This rail stands on edge between a small robot's drive motors and its gears, and carries the inner ends of two wheel shafts and three fixed gear axles. Along one line from the front wheel's axis it takes 4 mm long shaft bearings in 11 mm seats at 0 and 324 mm, 6 mm axle spigots, 2.7 mm long, at 81, 162 and 243 mm, #8-32 motor screws at 12.7, 25.4, 298.6 and 311.3 mm, and M4 screws into two cross bars at 55 and 269 mm. A stalled motor twists it in its own plane with 1.05 N m and each shaft presses on it with 20 N, indoors and dry; 40 are needed a year.

Every interface lies on one line in one plane, so a flat strip does the job: 5052-H32 sheet, laser-cut and anodised. The gears mesh at the pitch of these holes, so the bearing seats, axle seats and motor holes are finished together in one jig.

The sheet is 3 mm thick, 0.3 mm more than the spigots are long. An axle's end screw therefore clamps the rail and doesn't bottom on the spigot.

The strip is 16 mm wide with round ends, 340 mm long, which leaves 2.5 mm of metal on each side of an 11 mm seat. Bending is greatest at a cross bar, where the motor's 1.05 N m and the shaft's 20 N × 55 mm make 2.2 N m. With the screw hole taken off, the modulus there is 3 × (16³ − 4.5³) / 12 / 8 = 125 mm³, which gives 17 MPa, far below the yield of this sheet.

A 0.4 mm chamfer on the gear side leads each bearing in. The screw holes have clearance, 4.3 mm for #8-32 and 4.5 mm for M4, since the bearings and axles do the locating.

The part in FreeCAD (millimetres):

```python
"""Inner rail. Carries the motors, the second bearing of each wheel shaft and the idlers' axles. All their holes are made in one jig."""

import FreeCAD as App
import Part
from FreeCAD import Vector

UP = Vector(0, 0, 1)
DOWN = Vector(0, 0, -1)
CLEAR = {1.6: 1.8, 2: 2.4, 2.2: 2.6, 2.5: 2.9, 2.9: 3.4, 3: 3.4, 4: 4.5}
LEAD_IN = 0.4
KIT_CLEAR = 4.3
GEAR_M = 1.5
GEAR_TEETH = 54
GEAR_PITCH = GEAR_M * GEAR_TEETH
STATIONS = [k * GEAR_PITCH for k in range(5)]
WHEELBASE = STATIONS[-1]
AXLE_SEAT = 6
BUSH_SEAT = 11
MOTOR_INSERTS = (12.7, 25.4)
HANGER_Y = 55
INNER_T = 3
INNER_H = 16
CROSS_Y = (HANGER_Y, WHEELBASE - HANGER_Y)


def rod(d, start, way, length):
    return Part.makeCylinder(d / 2, length, start, way)


def cone(d0, d1, start, way, length):
    return Part.makeCone(d0 / 2, d1 / 2, length, start, way)


WHEEL_STATIONS, IDLER_STATIONS = (0, WHEELBASE), STATIONS[1:-1]
MOTOR_HOLES = [*MOTOR_INSERTS, *(WHEELBASE - y for y in MOTOR_INSERTS)]


def inner_rail_outline():
    r = INNER_H / 2
    a, b = Vector(0, -r, 0), Vector(WHEELBASE, -r, 0)
    c, d = Vector(WHEELBASE, r, 0), Vector(0, r, 0)
    return Part.Face(Part.Wire([
        Part.LineSegment(a, b).toShape(),
        Part.Arc(b, Vector(WHEELBASE + r, 0, 0), c).toShape(),
        Part.LineSegment(c, d).toShape(),
        Part.Arc(d, Vector(-r, 0, 0), a).toShape(),
    ]))


part = inner_rail_outline().extrude(UP * INNER_T)
cuts = []
for d, places in (
    (CLEAR[4], CROSS_Y),
    (BUSH_SEAT, WHEEL_STATIONS),
    (AXLE_SEAT, IDLER_STATIONS),
    (KIT_CLEAR, MOTOR_HOLES),
):
    for x in places:
        cuts.append(rod(d, Vector(x, 0, 0), UP, INNER_T))
part = part.cut(cuts)
for x in WHEEL_STATIONS:
    part = part.cut(cone(BUSH_SEAT + 2 * LEAD_IN, BUSH_SEAT, Vector(x, 0, INNER_T), DOWN, LEAD_IN))

result = part.removeSplitter()
Part.show(result)
```
